This gear turns the hollow input of a robot's slewing reducer, at up to about 450 rpm and 470 N m at the motor's peak. Measured upward from the input's end face, which has eight M8 threads on a 148 circle and a recess of Ø120, 5 mm deep, a 60-tooth idler of module 3 meshes from 20 to 55 mm, with its axis 234 mm away. A ball bearing of 120 × 150 × 16 mm, held in the housing above, steadies the gear's upper end from 65 to 81 mm. A fixed cable tube of Ø100 passes through the middle. The gear runs in grease, and the yearly need is 150.

The centre distance settles the teeth: 2 × 234 / 3 − 60 = 96. At 470 N m they carry 470 / 0.144 = 3.3 kN over a 35 mm face. I turn and hob the gear from 16MnCr5, case-harden it and grind it, since it shares that load with a much smaller pinion down the train.

The bore is Ø108, which leaves 4 mm all round the tube. Below, a 4 mm spigot centres the gear in the input's recess; above, a Ø120 journal with a shoulder takes the bearing.

Eight M8 screws pass through the gear from the top. Their friction holds 8 × 30 kN × 0.12 × 0.074 m = 2.1 kN m, over four times the peak, so no key is needed.

The model, in FreeCAD:

```python
"""Centre gear. Heights count from the floor under the robot; the input's end face lies at z = 345."""

import math
import FreeCAD as App
import Part
from FreeCAD import Vector

ORIGIN, UP = Vector(0, 0, 0), Vector(0, 0, 1)


def polar(radius, angle, z=0):
    return Vector(radius * math.cos(math.radians(angle)), radius * math.sin(math.radians(angle)), z)


def spaced(count, start=0):
    return [start + 360 * k / count for k in range(count)]


CLEAR = {8: 9}
EDGE_BREAK = 0.5
SLIP = 0.05
REDUCER_CENTRE = 172
BEARING_BORE, BEARING_WIDTH = 120, 16  # ball bearing 61824
BACKLASH = 0.2
MODULE, TEETH, Z0, Z1 = 3, 96, 365, 400
PITCH_R = MODULE * TEETH / 2
TIP_R = MODULE * (TEETH / 2 + 1)

TUBE_D = 100
CEILING = 410
S_INPUT_TOP = 345
CENTRE_BORE_R, CENTRE_HUB_R = TUBE_D / 2 + 4, REDUCER_CENTRE / 2 - 1
CENTRE_JOURNAL_R, CENTRE_TOP = BEARING_BORE / 2, CEILING + BEARING_WIDTH
CENTRE_GEAR_PROFILE = [
    (CENTRE_BORE_R, S_INPUT_TOP - 4),
    (CENTRE_JOURNAL_R - SLIP, S_INPUT_TOP - 4),
    (CENTRE_JOURNAL_R - SLIP, S_INPUT_TOP),
    (CENTRE_HUB_R, S_INPUT_TOP),
    (CENTRE_HUB_R, Z0),
    (TIP_R, Z0),
    (TIP_R, Z1),
    (CENTRE_JOURNAL_R + 4, Z1),
    (CENTRE_JOURNAL_R + 4, CEILING),
    (CENTRE_JOURNAL_R, CEILING),
    (CENTRE_JOURNAL_R, CENTRE_TOP),
    (CENTRE_BORE_R, CENTRE_TOP),
]


def turned(profile):
    """A profile of (radius, height) turned about an axis."""
    points = [Vector(r, 0, z) for r, z in profile]
    face = Part.Face(Part.makePolygon(points + points[:1]))
    return face.revolve(ORIGIN, UP, 360)


def broken(profile, size=EDGE_BREAK):
    """A lathe profile with its square outside corners chamfered."""
    points = []
    for k, p in enumerate(profile):
        corner = Vector(p[0], p[1], 0)
        before, after = profile[k - 1], profile[(k + 1) % len(profile)]
        back = Vector(before[0], before[1], 0) - corner
        ahead = Vector(after[0], after[1], 0) - corner
        if ahead.cross(back).z > 0:
            for v in (back, ahead):
                q = corner + v * (size / v.Length)
                points.append((q.x, q.y))
        else:
            points.append(p)
    return points


def flank_point(r, side, z):
    """A point on a 20 degree involute, in the gap that follows the tooth on +x."""

    def involute(radius):
        angle = math.acos(min(PITCH_R * math.cos(math.radians(20)) / radius, 1))
        return math.degrees(math.tan(angle) - angle)

    half = 90 / TEETH + math.degrees(BACKLASH / 4 / PITCH_R) + involute(r) - involute(PITCH_R)
    return polar(r, 180 / TEETH + side * half, z)


def tooth_gaps():
    """What the hob takes away."""
    root, out = PITCH_R - 1.25 * MODULE, TIP_R + 0.2
    z = Z0 - 1
    a, b, c = [flank_point(r, -1, z) for r in (root, (2 * root + out) / 3, out)]
    d, e, f = [flank_point(r, 1, z) for r in (out, (2 * root + out) / 3, root)]
    crown = polar(out + 1, 180 / TEETH, z)
    outline = Part.Wire([
        Part.Arc(a, b, c).toShape(),
        Part.LineSegment(c, crown).toShape(),
        Part.LineSegment(crown, d).toShape(),
        Part.Arc(d, e, f).toShape(),
        Part.LineSegment(f, a).toShape(),
    ])
    one = Part.Face(outline).extrude(UP * (Z1 - Z0 + 2))
    return [one.rotated(ORIGIN, UP, angle) for angle in spaced(TEETH)]


# The seam of the turned blank lies in a tooth gap
blank = turned(broken(CENTRE_GEAR_PROFILE)).rotated(ORIGIN, UP, 180 / TEETH)
holes = [Part.makeCylinder(CLEAR[8] / 2, Z1 - S_INPUT_TOP + 1.5, polar(148 / 2, angle, S_INPUT_TOP - 0.5))
         for angle in spaced(8)]

result = blank.cut(holes + tooth_gaps())
Part.show(result)
```
